This plate carries an engraver's head along its bridge. Datum: middle of the lower edge; x right, y up. Behind it are three guide blocks, 34 high and 61 long, at (−33, 31), (−33, 105) and (33, 105), each with M4 threads 5 deep on a 26 square. The upper pair must locate the plate.

The drive arm's front edge meets the rear face along the lowest 12 mm, with M5 threads at x 0 and ±33, and 4 mm dowels at x ±42.5, all at y 6. It brings up to 1,425 N sideways, acting 68 behind.

In front, a block plate takes M5 screws at (±58, 89), (±58, 116), (−58, 13) and (0, 26), and dowels at (±58, 102.5). A nut housing sits on that plate's top at y 125 and mustn't touch yours. Cutting adds 100 N, 121 ahead of you and 164 below the datum. 100 a year.

Everything bolts to two flat faces, so this is a plate: 6061, laser cut, then drilled and milled. At 100 a year that needs no tooling.

It is 12 thick. Under the blocks 1 mm is milled away for their seats, and the M4 heads are sunk 5.5, which leaves 5.5 under each head; an M4 x 10 then goes 4.5 into the block's 5 mm thread. Both seats run right across, 35 wide for 34 mm blocks. The upper pair lies against a shoulder, and the lower block floats.

The outline is 130 wide and 124.5 high, so it ends 0.5 below the nut housing. The lower right side slopes away where there is no block. The arm's screws are sunk from the front, and those of the block plate find threads here. The arm's dowels get one hole and one slot, milled in the same clamping as the seats, so that the arm stands true to the guides.

The model, in FreeCAD:

```python
"""Carriage plate."""

import math

import FreeCAD as App
import Part
from FreeCAD import Vector

CLEARANCE = {3: 3.4, 4: 4.5, 5: 5.5, 6: 6.6, 8: 9}
COUNTERBORE = {3: (6, 3.2), 4: (8, 4.5), 5: (9.5, 5.5), 6: (11, 6.5)}
DOWEL_D = 4
DOWEL_PRESS = 3.97
DOWEL_DEPTH = 7.5
DOWEL_SLOT_L, DOWEL_SLOT_W, DOWEL_SLOT_R = 7, 4.02, 1.9  # of two dowels, one locates in a hole; the other, in a slot that points at it, only sets the angle
SEAT_DEPTH, SEAT_ROOM = 1, 1  # a seat is this much wider than what stands on it
BLOCK_W = 34
BLOCK_HOLES = 26
COLUMN_Z = 20
COLUMN_L = 292
PAD_T = 10
PAD_Z = COLUMN_Z + COLUMN_L
BEAM_H = 90
BEAM_Z = PAD_Z + PAD_T
X_RAILS_APART = 74
X_BLOCK_X = 33
CARRIAGE_W = 130
CARRIAGE_H = 125
CARRIAGE_Z = 299
CARRIAGE_T = 12
ARM_LAP = 12
CARRIAGE_RELIEF = 0.5  # the carriage plate ends this far under the Z nut housing, which seats on the block plate alone, square to the Z blocks
CARRIAGE_PLATE_H = CARRIAGE_H - CARRIAGE_RELIEF
CHANNEL_SCREW_Y = 26


def drill(diameter, spots, bottom=-CARRIAGE_T, top=0):
    """Cylinders to cut like holes at the spots, from one level to another."""
    return [Part.makeCylinder(diameter / 2, top - bottom, Vector(x, y, bottom)) for x, y in spots]


def counterbore(size, spots, sunk=0):
    """Through holes for screws of that size; sunk is the counterbore's depth, where it isn't the usual one."""
    diameter, depth = COUNTERBORE[size]
    return drill(CLEARANCE[size], spots) + drill(diameter, spots, bottom=-(sunk or depth))


def grid(across, along):
    return [(u, v) for u in across for v in along]


def pair(half, about=0):
    return (about - half, about + half)


def square(side, about=(0, 0)):
    return grid(pair(side / 2, about[0]), pair(side / 2, about[1]))


def box_corners(u0, u1, v0, v1, radius):
    return [(u0, v0, radius), (u1, v0, radius), (u1, v1, radius), (u0, v1, radius)]


def dowel_slot(u, v):
    return box_corners(*pair(DOWEL_SLOT_L / 2, u), *pair(DOWEL_SLOT_W / 2, v), DOWEL_SLOT_R)


def outline(corners, z):
    """A face at height z from corners (u, v, radius), given anticlockwise."""
    points = [Vector(u, v, z) for u, v, radius in corners]
    bends = []
    for i, (u, v, radius) in enumerate(corners):
        corner = points[i]
        back = (points[i - 1] - corner).normalize()
        ahead = (points[(i + 1) % len(points)] - corner).normalize()
        half = back.getAngle(ahead) / 2
        reach = radius / math.tan(half)
        middle = corner + (back + ahead).normalize() * (radius / math.sin(half) - radius)
        bends.append((corner + back * reach, middle, corner + ahead * reach, radius))
    edges = []
    for i, (start, middle, end, radius) in enumerate(bends):
        edges.append(Part.LineSegment(bends[i - 1][2], start).toShape())
        if radius:
            edges.append(Part.Arc(start, middle, end).toShape())
    return Part.Face(Part.Wire(edges))


def seat_sides(middle, width, shoulder=0):
    """The two sides of a guide's seat; shoulder is -1 or 1 for the side that locates, and 0 where the guide floats."""
    return pair((width + SEAT_ROOM) / 2, middle - shoulder * SEAT_ROOM / 2)


def seat(v0, v1):
    """A guide's seat in the underside, right across the plate."""
    length = CARRIAGE_W + 2 * SEAT_RUN_OUT
    return Part.makeBox(length, v1 - v0, SEAT_DEPTH, Vector(-length / 2, v0, -CARRIAGE_T))


X_RAIL_Z = pair(X_RAILS_APART / 2, BEAM_H / 2)
SEAT_RUN_OUT = 8  # the blocks' seats go right across their plates
CARRIAGE = [(-CARRIAGE_W / 2, 0, 2), (50, 0, 2), (CARRIAGE_W / 2, 83, 2), (CARRIAGE_W / 2, CARRIAGE_H, 0), (-CARRIAGE_W / 2, CARRIAGE_H, 0)]
CARRIAGE_PLATE = [(u, min(v, CARRIAGE_PLATE_H), radius) for u, v, radius in CARRIAGE]
X_BLOCKS = [(x, BEAM_Z + z - CARRIAGE_Z) for x, z in [(-X_BLOCK_X, X_RAIL_Z[0]), (-X_BLOCK_X, X_RAIL_Z[1]), (X_BLOCK_X, X_RAIL_Z[1])]]
PLATE_SCREWS, CHANNEL_SCREW, ARM_SCREWS_X = grid(pair(58), [89, 116]) + [(-58, 13)], [(0, CHANNEL_SCREW_Y)], (-33, 0, 33)
PLATE_DOWELS, ARM_DOWELS_X = grid(pair(58), [102.5]), pair(42.5)
ARM_DOWEL_SLOT = dowel_slot(ARM_DOWELS_X[1], ARM_LAP / 2)
CARRIAGE_SEATS = [seat(*seat_sides(BEAM_Z + z - CARRIAGE_Z, BLOCK_W, shoulder)) for z, shoulder in zip(X_RAIL_Z, (0, 1))]
CARRIAGE_HOLES = {
    "blocks": counterbore(4, [spot for block in X_BLOCKS for spot in square(BLOCK_HOLES, block)], sunk=5.5),
    "arm": counterbore(5, grid(ARM_SCREWS_X, [ARM_LAP / 2])),
    "arm dowel": drill(DOWEL_D, [(ARM_DOWELS_X[0], ARM_LAP / 2)], top=DOWEL_DEPTH - CARRIAGE_T),
    "plate dowels": drill(DOWEL_PRESS, PLATE_DOWELS),
    "block plate": drill(5, PLATE_SCREWS + CHANNEL_SCREW),
}

part = outline(CARRIAGE_PLATE, -CARRIAGE_T).extrude(Vector(0, 0, CARRIAGE_T))
for bed in CARRIAGE_SEATS:
    part = part.cut(bed)
for holes in CARRIAGE_HOLES.values():
    for hole in holes:
        part = part.cut(hole)
part = part.cut(outline(ARM_DOWEL_SLOT, -CARRIAGE_T).extrude(Vector(0, 0, DOWEL_DEPTH)))

result = part.removeSplitter()
Part.show(result)
```
